A lead battery has to stand beside a robot's column, inside a removable cover. Design its support.

Datum: the column plate's outer face, midway between two M6 threads 98 mm apart on a level line.

- Battery: 181 × 77 × 167 mm high, 6.6 kg, long side parallel to the plate. Its centre is 105 mm out and 6 mm to the rear; its underside is 27 mm below the datum.
- A bar over the battery's top is pulled down by two M6 rods, 84 mm apart across its width, one on each side. They need threads in the support.
- A 40 mm motor stands upright 106 mm forward and 146 mm out, and reaches up to 3 mm below the datum.
- A cable passes 45 mm below the datum.
- The battery must not slide when the robot brakes or hits a door strip.
- 20 a year.

The battery's 65 N, 105 mm from the plate, makes 6.8 N m. A folded sheet carries that: 136 × 3 mm of S235 sees 33 N/mm² at the bend, so a knock of three times the weight still gives only 100 N/mm². The part is cut by laser, folded, tapped and powder coated.

The upright flange is 45 mm high and has two 6.6 mm holes for the M6 screws. The floor reaches 164 mm out, past the battery and its outer rod. Its underside is 30 mm below the datum, 15 mm clear of the cable.

The floor is shorter than the battery. Only a strip 34 mm wide runs on under its middle, and turns up 24 mm at each end with 0.5 mm of play. These lips stop the battery from sliding fore and aft. Because the strip is narrow, the front lip passes the motor with about 15 mm to spare.

The two M6 threads for the rods lie in the floor, one on each side of the battery.

CAD program (CadQuery, mm):

```python
"""Left shelf. x points forward, y outward from the column plate and z up; the brief's datum lies at (-31, 116, 335)."""

import cadquery as cq

CLEAR = {3: 3.4, 4: 4.5, 5: 5.5, 6: 6.6, 8: 9, 12: 13}
FOOT_Y = 100
PLATE_T = 8
COLUMN_Y = FOOT_Y + PLATE_T
COLUMN_OUT = COLUMN_Y + PLATE_T
SHELF_Z, SHELF_T, SHELF_X0, SHELF_X1, SHELF_Y, SHELF_TOP, SHELF_SCREWS = 305, 3, -100, 36, 280, 350, [(-80, 335), (18, 335)]
BATTERY_X = -37
BATTERY_Y = 221
BATTERY_L = 181
STAY_Y = 42
LIP_Y = (198, 232)
LIP_H = 24


def angle_section(plane, z, thickness, radius, top, reach):
    """A sheet that lies at height z and is bent up along the column plate."""
    outer = radius + thickness
    return (
        plane.moveTo(reach, z)
        .lineTo(reach, z + thickness)
        .lineTo(COLUMN_OUT + outer, z + thickness)
        .tangentArcPoint((-radius, radius))
        .lineTo(COLUMN_OUT + thickness, top)
        .lineTo(COLUMN_OUT, top)
        .lineTo(COLUMN_OUT, z + outer)
        .tangentArcPoint((outer, -outer))
        .close()
    )


shelf = angle_section(
    cq.Workplane("YZ", origin=(SHELF_X0, 0, 0)), SHELF_Z, SHELF_T, SHELF_T, SHELF_TOP, SHELF_Y
).extrude(SHELF_X1 - SHELF_X0)

back, front = (BATTERY_X + k * (BATTERY_L / 2 + 0.5) for k in (-1, 1))
lips = (
    cq.Workplane("XZ", origin=(0, LIP_Y[1], 0))
    .moveTo(back - SHELF_T, SHELF_Z + LIP_H)
    .lineTo(back - SHELF_T, SHELF_Z + 2 * SHELF_T)
    .tangentArcPoint((2 * SHELF_T, -2 * SHELF_T))
    .lineTo(front - SHELF_T, SHELF_Z)
    .tangentArcPoint((2 * SHELF_T, 2 * SHELF_T))
    .lineTo(front + SHELF_T, SHELF_Z + LIP_H)
    .lineTo(front, SHELF_Z + LIP_H)
    .lineTo(front, SHELF_Z + 2 * SHELF_T)
    .tangentArcPoint((-SHELF_T, -SHELF_T))
    .lineTo(back + SHELF_T, SHELF_Z + SHELF_T)
    .tangentArcPoint((-SHELF_T, SHELF_T))
    .lineTo(back, SHELF_Z + LIP_H)
    .close()
    .extrude(LIP_Y[1] - LIP_Y[0])
)

screws = (
    cq.Workplane("XZ", origin=(0, COLUMN_OUT + SHELF_T, 0))
    .pushPoints(SHELF_SCREWS)
    .circle(CLEAR[6] / 2)
    .extrude(SHELF_T)
)
stays = (
    cq.Workplane("XY", origin=(0, 0, SHELF_Z))
    .pushPoints([(BATTERY_X, BATTERY_Y + k * STAY_Y) for k in (-1, 1)])
    .circle(6 / 2)
    .extrude(SHELF_T)
)

result = shelf.union(lips).cut(screws).cut(stays)
```
